- Carries the rotor of a small motor, propeller downward. Heights are from the motor's mounting face, up positive.
- Runs in two bearings of 3 mm bore that fill 0 to -3 and -6.1 to -9.1; inner rings 4.3 mm outside. The rotor must slide in without pressing through the balls.
- Rotor cap: 2 mm bore from -10.7 to -13.9, pressed on.
- Propeller hub below it: 1.5 mm centring hole, 4.4 mm deep.
- A 0.3 mm shim and a 0.6 mm clip for a 2.3 mm groove hold it above the upper bearing. Free height there: 3 mm.
- Thrust 3.4 N upward at 33,000 rpm. Drive torque does not pass through it.
- 8,000 a year, used outdoors.

Three fits on one axis decide how this is made: bearings, cap and propeller. It is turned from 420 stainless with grinding stock and hardened; then journal, cap seat and pilot are ground in one holding, so they run true to each other. A grinding wheel cannot leave sharp corners beside the collar: its radius would hold the cap, and a bearing ring with a corner of only some 0.1 mm, off the collar. So journal and cap seat each have a turned undercut beside the collar, 0.3 mm wide and, once ground, 0.1 mm deep.

The journal is 2.99 mm, 0.01 under the bearings' bore, and slides in. A 4 mm collar takes the upward thrust on the lower bearing's inner ring and stays inside its 4.3 mm edge. The cap seat is 0.012 mm over its bore for the press. The 1.5 mm pilot stands 3.5 mm into the propeller's hub. At the top, a 0.65 mm wide groove takes the clip, and the end stops 2 mm above the face, within the 3 mm allowed.

The model, in CadQuery:

```python
"""Motor shaft."""

import cadquery as cq

TUBE_END = 9.1
CAP_FLOOR = 10.7
CAP_HUB_H = 3.2
PROP_SEAT = CAP_FLOOR + CAP_HUB_H
PRESS = 0.012
LEAD_IN = 0.3
SHAFT_D, SHAFT_SEAT_D, COLLAR_D, PILOT_D, PILOT_L = 3, 2, 4, 1.5, 3.5  # the pilot centres the propeller
JOURNAL_PLAY = 0.01
SHIM_T = 0.3
END_PLAY = 0.05
CLIP_GROOVE_D = 2.3
CLIP_T = 0.6
SHAFT_TOP = 2
UNDERCUT_W, UNDERCUT_DEPTH = 0.3, 0.1  # on both sides of the collar, where the grinding wheel runs out

journal, seat, pilot, groove, tip, c = (SHAFT_D - JOURNAL_PLAY) / 2, (SHAFT_SEAT_D + PRESS) / 2, PILOT_D / 2, SHIM_T + END_PLAY, PROP_SEAT + PILOT_L, LEAD_IN

result = (
    cq.Workplane("XZ")
    .polyline([
        (0, SHAFT_TOP), (journal - c, SHAFT_TOP), (journal, SHAFT_TOP - c),
        (journal, groove + CLIP_T + END_PLAY), (CLIP_GROOVE_D / 2, groove + CLIP_T + END_PLAY),
        (CLIP_GROOVE_D / 2, groove), (journal, groove),
        (journal, UNDERCUT_W - TUBE_END), (journal - UNDERCUT_DEPTH, UNDERCUT_W - TUBE_END),
        (journal - UNDERCUT_DEPTH, -TUBE_END), (COLLAR_D / 2, -TUBE_END),
        (COLLAR_D / 2, -CAP_FLOOR), (seat - UNDERCUT_DEPTH, -CAP_FLOOR),
        (seat - UNDERCUT_DEPTH, -CAP_FLOOR - UNDERCUT_W), (seat, -CAP_FLOOR - UNDERCUT_W),
        (seat, 0.4 - PROP_SEAT), (pilot, 0.1 - PROP_SEAT),
        (pilot, c - tip), (pilot - c, -tip), (0, -tip),
    ])
    .close()
    .revolve(360, (0, 0, 0), (0, 1, 0))
)
```
